- Joins the return rod of a jaw crusher to the foot of its swinging jaw.
- The jaw has a fork of two cast lugs, each 40 mm thick, with 52 mm between them and bores of 40 mm H8.
- The rod's eye sits between the lugs. It is 50 mm wide and has a self-lubricating bronze bush of 40 mm bore.
- The eye rocks a few degrees at each turn, 250 times a minute, and must stay free: the lugs mustn't be squeezed together.
- Pull: 16 to 24 kN in work, 35 kN at most.
- It has to come out with ordinary spanners after years of dust and wet.
- 40 a year.

The fork must not close on the eye, so I make a shoulder pin. The nuts tighten against the shank's end, not on the lugs. A shank of 132 mm, exactly the width over both lugs, would be too short: with ±0.5 mm on each, the fork can be 1 mm wider than the shank, and the nuts would squeeze it by that much. So the shank is 133 mm long, with the 66 mm end beyond it. That leaves the pin 0 to 2 mm of end play in the fork.

The shank is 39.9 mm, a sliding fit in lugs and bush. At 35 kN, with the force halved at each lug and a lever of 33.5 mm between lug and eye, it bends with 17.5 kN × 33.5 mm / 6240 mm³ = 94 MPa. In work the bush sees 24 kN / (40 × 50 mm) = 12 MPa.

I turn it from 42CrMo4 bar bought quenched and tempered, so no heat treatment follows that could bend it. The end is threaded M30, long enough for a washer and two nuts locked against each other. A 25 mm relief, 7 mm long, lets the thread run out before the shoulder.

The head is 60 × 16 mm, with two flats 46 mm apart, the same spanner size as the M30 nuts.

The part in OpenSCAD (millimetres):

```openscad
// Rod pin. A shoulder pin: its nuts tighten on the shoulder, so they can't draw the clevis shut.

$fn = 96;

SIDES = [-1, 1];                            // of the head, for its two flats
SPIGOT_PLAY = 0.1;
LEAD_IN = 2;
EDGE_BREAK = 1;
PIN_D = 40;
LUG_T = 40;
LUG_GAP = 52;
PIN_PLAY = 1;                               // endwise in the clevis, so that the shank is never the shorter
PIN_GRIP = LUG_GAP + 2 * LUG_T + PIN_PLAY;  // the shank, from head to shoulder
PIN_HEAD = [60, 16];                        // diameter, length
PIN_THREAD = [30, 66];
PIN_RELIEF = [25, 7];
THREAD_LEAD = 3;
FLATS = 46;                                 // across the flats
eps = 0.01;

r = (PIN_D - SPIGOT_PLAY) / 2;
head = PIN_HEAD[0] / 2;
screw = PIN_THREAD[0] / 2;
relief = PIN_RELIEF[0] / 2;
neck = -PIN_GRIP - PIN_RELIEF[1];
end = -PIN_GRIP - PIN_THREAD[1];

module pin() {
    difference() {
        rotate_extrude()
            polygon([
                [0, PIN_HEAD[1]],
                [head - LEAD_IN, PIN_HEAD[1]],
                [head, PIN_HEAD[1] - LEAD_IN],
                [head, 0],
                [r, 0],
                [r, EDGE_BREAK - PIN_GRIP],
                [r - EDGE_BREAK, -PIN_GRIP],
                [relief, -PIN_GRIP],
                [relief, neck],
                [screw, neck],
                [screw, end + THREAD_LEAD],
                [screw - THREAD_LEAD, end],
                [0, end]
            ]);

        // spanner flats
        for (s = SIDES)
            translate([0, s * (FLATS + head) / 2, 0])
                cube([PIN_HEAD[0], head, 2 * (PIN_HEAD[1] + eps)], center = true);
    }
}

pin();
```
